When a pilot coil in a pneumatic valve terminal is energised, this part is pulled down 0.2 mm and takes with it a 1.17 mm needle, which is bonded into it and is its only guide. Heights from the fixed pole's face: it rests at 0.24 mm, the needle ends at 5.64 mm, the yoke's upper leg with its 3.2 mm hole lies from 6.5 to 7.5 mm, and a plastic ceiling stands at 8.0 mm; the coil's bore is 3.1 mm, and the needle can lean about 0.04 mm sideways at the top. A light override spring, 1.7 mm outside and 1.3 mm inside, presses on it from a button whose floor is 13.3 mm up, and the coil must hold 0.37 N. Make 220,000 a year, for dry air at -5 to 50 °C.

Pull and free movement decide this part. It is turned from annealed ferritic stainless 430, which carries flux and needs no plating. Pole face, outside and hole are cut in one chucking, so the face is square to the needle; the gap left after the stroke is only 0.04 mm.

The outside is 2.9 mm. That leaves 0.1 mm to the coil's bore, more than the needle's lean, so the armature doesn't rub. The face keeps 5.5 mm² round the hole, and 0.37 N then takes √(2 x 1.26e-6 x 0.37 / 5.5e-6) = 0.41 T, which this steel carries easily.

At 7.5 mm long it still fills the yoke's whole upper leg when pulled down, so the flux crosses there over the full 1 mm. At rest it stays 0.26 mm below the ceiling.

The 1.2 mm hole gives the needle 5.4 mm of bonded length. A cup 1.9 mm wide and 1.5 mm deep centres the spring and gives it more length, which helps keep it soft.

The model, in OpenSCAD:

```openscad
// Armature. z = 0 is its lower face, which rests 0.24 mm above the fixed pole's face; the cup is at the top.

$fn = 96;

CORE_BORE = 1.2;
ARMATURE_D = 2.9;
ARMATURE_L = 7.5;
ARMATURE_CUP = [1.9, 1.5];  // diameter, depth
eps = 0.01;

difference() {
    cylinder(d = ARMATURE_D, h = ARMATURE_L);
    translate([0, 0, -eps])
        cylinder(d = CORE_BORE, h = ARMATURE_L + 2 * eps);
    translate([0, 0, ARMATURE_L - ARMATURE_CUP[1]])
        cylinder(d = ARMATURE_CUP[0], h = ARMATURE_CUP[1] + eps);
}
```
